Two small servo motors in each robot wrist need the same driving gear: 600 a year. Measure from the motor's flange face, in mm.

The motor shaft is 9 across and 20 long, with a 3 mm key and an M3 thread in its end. Its shoulder, 15 across and 4 from the flange, is the stop that the gear is clamped against. The gear drives a wheel of module 0.8: in one place 107 teeth at 50.0 centres, 31 to 39 from the flange; in the other 54 teeth at 28.8 centres, 32 to 40 from it.

Peak torque is 2.7 N m, at up to 2,500 rpm, with frequent reversals, in oil. A ball bearing 10 × 19 × 5 waits in the housing beyond the gear, from 45 to 50. The gear enters it blind, together with the motor, through a hole of 20. Keep bending off the motor's thin shaft.

The centre distances fix 18 teeth, with a root of 12.4 mm. Over the 9 mm shaft and its keyway, that would leave 0.3 mm of metal. So the teeth stand beyond the shaft's end, from 32 to 44, and a 17 mm hub behind them takes shaft and key.

Left overhung, the 393 N tooth load at about 33 mm would bend the shaft at the pilot with 13 N m, or 180 MPa. A journal of 9.99 mm beyond the teeth runs in the housing's bearing and takes most of that load. It is a sliding fit with a chamfer, so it finds the bearing blind.

An M3 screw runs through the middle, its head sunk in the journal. The neck behind the teeth is 12 mm, under the root, so the hob runs out freely. 16MnCr5 is case-hardened for the reversals, then ground on its seats and lapped.

The model, in build123d:

```python
"""Wrist pinion."""

import math
from functools import cache
from typing import NamedTuple
from build123d import *

WAYS = {"+X": Vector(1, 0, 0), "-X": Vector(-1, 0, 0), "+Y": Vector(0, 1, 0), "-Y": Vector(0, -1, 0), "+Z": Vector(0, 0, 1), "-Z": Vector(0, 0, -1)}
PRESSURE_ANGLE = math.radians(20)
CUT = Mode.SUBTRACT


class Gear(NamedTuple):
    module: float
    teeth: int
    shift: float = 0

    @property
    def pitch_r(self):
        return self.module * self.teeth / 2

    @property
    def tip_r(self):
        return self.pitch_r + self.module * (1 + self.shift)

    @property
    def root_r(self):
        return self.tip_r - 2.25 * self.module

    @property
    def backlash(self):
        return 0.02 * self.module  # lapped

    @property
    def base_r(self):
        return self.pitch_r * math.cos(PRESSURE_ANGLE)

    def half_tooth(self, r):
        """Half the angle that a tooth fills at a radius."""
        thick, roll = self.module * (math.pi / 2 + 2 * self.shift * math.tan(PRESSURE_ANGLE)) - self.backlash, math.acos(min(self.base_r / r, 1))
        return thick / 2 / self.pitch_r + math.tan(PRESSURE_ANGLE) - PRESSURE_ANGLE - math.tan(roll) + roll


class Motor(NamedTuple):
    """An AC servo: flange face at z = 0, shaft along +z, sockets toward +x."""
    square: float
    corner: float
    flange: float
    stator: float
    brake: float
    encoder: float
    cap: float
    pilot: float
    pilot_h: float
    bolt_circle: float
    bolt: int
    shaft: float
    shaft_end: float
    key: float
    end_screw: int


def point(axis, at, u, v):
    return {"X": (at, u, v), "Y": (u, at, v), "Z": (u, v, at)}[axis]


def polar(r, angle):
    return r * math.cos(math.radians(angle)), r * math.sin(math.radians(angle))


def spaced(count, first=0):
    return [first + 360 * k / count for k in range(count)]


def oblong(u0, u1, v0, v1, r=0):
    return [(u0, v0, r), (u1, v0, r), (u1, v1, r), (u0, v1, r)]


WRIST_MOTOR = Motor(square=60, corner=14, flange=8, stator=73, brake=30, encoder=22, cap=48, pilot=50, pilot_h=3, bolt_circle=70, bolt=4, shaft=9, shaft_end=20, key=3, end_screw=3)
MOTOR_PINION = Gear(0.8, 18)
TIP_BEARING = (10, 19, 5)  # 6800, C0 840 N: beyond a motor pinion's teeth it takes 320 of their 393 N, and leaves the motor's shaft 25 MPa of bending
TIP_JOURNAL = TIP_BEARING[0] - 0.01
WRIST_PINION_TEETH = (32, 44)
TIP_BEARING_Z = WRIST_PINION_TEETH[1] + 1


def outline(axis, at, corners):
    """A closed wire across an axis, through corners (u, v) or (u, v, radius)."""
    spots, bends, edges = [Vector(point(axis, at, *c[:2])) for c in corners], [], []
    for k, (here, corner) in enumerate(zip(spots, corners)):
        back, on = (spots[k - 1] - here).normalized(), (spots[(k + 1) % len(spots)] - here).normalized()
        r, half = (corner[2] if len(corner) > 2 else 0), math.radians(back.get_angle(on)) / 2
        bends.append([here + back * r / math.tan(half), here + (back + on).normalized() * (r / math.sin(half) - r), here + on * r / math.tan(half)] if r else [here])
    for bend, following in zip(bends, bends[1:] + bends[:1]):
        if len(bend) == 3:
            edges.append(Edge.make_three_point_arc(*bend))
        if (following[0] - bend[-1]).length > 1e-6:
            edges.append(Edge.make_line(bend[-1], following[0]))
    return Wire(edges)


def prism(axis, start, end, corners, mode=Mode.ADD):
    extrude(Face(outline(axis, start, corners)), end - start, dir=WAYS["+" + axis], mode=mode)


def spun(profile):
    """A solid of revolution about z through corners (diameter, z) or (diameter, z, chamfer)."""
    spots, out = [Vector(c[0] / 2, 0, c[1]) for c in profile], []
    for k, (here, corner) in enumerate(zip(spots, profile)):
        out += [here + (spots[j % len(spots)] - here).normalized() * corner[2] for j in (k - 1, k + 1)] if len(corner) > 2 and corner[2] else [here]
    return Solid.revolve(Face(Wire.make_polygon(out)), 360, Axis.Z)


def turned(profile, place=Location(), mode=Mode.ADD):
    add(spun(profile).moved(place), mode=mode)


def keyway(bore, width, z0, z1):
    prism("Z", z0, z1, oblong(0, keyway_top(bore, width), -width / 2, width / 2), CUT)


def keyway_top(bore, width):
    return bore / 2 + {3: 1.4, 4: 1.8, 5: 2.3, 6: 2.8}[width]  # DIN 6885


def spur_teeth(gear, z0, z1):
    """Cuts involute gaps into a blank; a tooth stands on +x."""
    def flank(r, side):
        half = math.degrees(gear.half_tooth(r))
        return Vector(*polar(r, half if side < 0 else 360 / gear.teeth - half), z0)

    deepest = gear.tip_r - 2 * gear.module
    low, high = max(gear.base_r, deepest), gear.tip_r + 0.08 * gear.module
    flanks = [Edge.make_spline([flank(low + share * (high - low), side) for share in (0, 0.1, 0.3, 0.6, 1)]) for side in (-1, 1)]
    root = [p for side in (-1, 1) for p in [flank(low, side), *[flank(deepest, side)] * (low > deepest), flank(gear.root_r, side) * 0.8 + flank(gear.root_r, -side) * 0.2][::-side]]
    gap = Face(Wire([*flanks, *(Edge.make_line(a, b) for a, b in zip(root, root[1:])), Edge.make_three_point_arc(flank(high, -1), (*polar(high, 180 / gear.teeth), z0), flank(high, 1))]))
    extrude([gap.rotate(Axis.Z, a) for a in spaced(gear.teeth)], z1 - z0, dir=(0, 0, 1), mode=CUT)


@cache
def make_wrist_pinion():
    (z0, z1), tip, bore = WRIST_PINION_TEETH, 2 * MOTOR_PINION.tip_r, WRIST_MOTOR.shaft
    journal, end = TIP_JOURNAL, TIP_BEARING_Z + TIP_BEARING[2]
    with BuildPart() as pinion:
        turned([(bore, 4, 0.4), (17, 4, 0.5), (17, 22.5, 0.5), (12, 22.5), (12, z0), (tip, z0), (tip, z1), (journal, z1), (journal, end, 0.5), (6, end), (6, z1), (3.4, z1), (3.4, 20.5), (bore, 20.5)])
        spur_teeth(MOTOR_PINION, z0, z1)
        keyway(bore, WRIST_MOTOR.key, 4, 17)
    return pinion.part


result = make_wrist_pinion()
```
